A gear box hangs from the free end of a load cell, which weighs everything that the tool does. This bracket is the only link between the two. Datum: z = 0 on the box's top face, x along the cell, y across from the box's centre line.

- Box: top face from y = -17 to 17, with M4 threads at x = -10 and 5, y = -11.5.
- Cell: top face at z = -5, from y = -33.35 to -20.65, with M4 threads, 12.7 mm deep, at x = -10 and 5, y = -27.
- A rail runs overhead along x, from y = -4.5 to 4.5, its underside at z = 3.5. Elsewhere the room ends at z = 8.6. Touching anything there would falsify the reading.
- Load: 20 N upward in use, 70 N at worst, on the box's centre line, as far forward as x = 62.
- Indoors; five a year.

Box and cell differ by 5 mm in height, so the bracket is a stepped block, milled from 6061 in two set-ups. Over the box it's a 5 mm plate; over the cell it goes down another 5 mm. Both seats come out of the same piece, so no loose spacer can tilt the cell.

The plate's top is at z = 5, higher than the rail's underside. I therefore end it at y = -6, 1.5 mm short of the rail. Countersunk screws keep the top flat, with 3.6 mm of room above.

It's 27 mm wide along x, which holds both pairs of screws. Beside the step, with 70 N acting 20.65 mm away, the plate sees 1,450 N mm / (27 x 5² / 6) = 13 MPa, and through the countersunk holes over the box it's about 15 MPa. A load at x = 62 also twists the plate, as it acts 64.5 mm ahead of the bracket's middle: 70 N x 64.5 mm = 4,500 N mm, or about 23 MPa of shear beside the step. Together with the bending there, that makes about 42 MPa. 6061-T6 yields at about 240 MPa, so that's low, and the bracket stays stiff next to the cell.

The model, in CadQuery:

```python
"""Box bracket."""

import cadquery as cq

CLEAR = {2.5: 2.9, 3: 3.4, 4: 4.5, 5: 5.5, 6: 6.6, 8: 9}
BAR_CELL, BAR_CELL_AT, BAR_CELL_HOLES = (80, 12.7, 12.7), (-30, -27), (20, 35)
HANGER_T = 5
BRACKET_T = 5
BRACKET_X = (-16, 11)
BRACKET_SCREWS = [(x, -11.5) for x in (-10, 5)]


def block(x, y, z):
    return cq.Workplane("XY", origin=(x[0], y[0], z[0])).box(x[1] - x[0], y[1] - y[0], z[1] - z[0], centered=False)


def countersink(body, points, z, m):
    """For an ISO 10642 head."""
    top = cq.Workplane("XY", origin=(0, 0, z))
    return body.copyWorkplane(top).pushPoints(points).cskHole(CLEAR[m], 2 * 1.12 * m, 90)


FREE_END = [(BAR_CELL_AT[0] + x, BAR_CELL_AT[1]) for x in BAR_CELL_HOLES]


def make_box_bracket():  # joins the load cell's free end to the bevel box
    side, half = BAR_CELL_AT[1], BAR_CELL[1] / 2
    bracket = (
        block(BRACKET_X, (side - half, -6), (-HANGER_T, BRACKET_T))
        .edges("|Z")
        .fillet(2)
        .cut(block(BRACKET_X, (side + half, 0), (-HANGER_T, 0)))
    )
    return countersink(bracket, FREE_END + BRACKET_SCREWS, BRACKET_T, 4)


result = make_box_bracket()
```
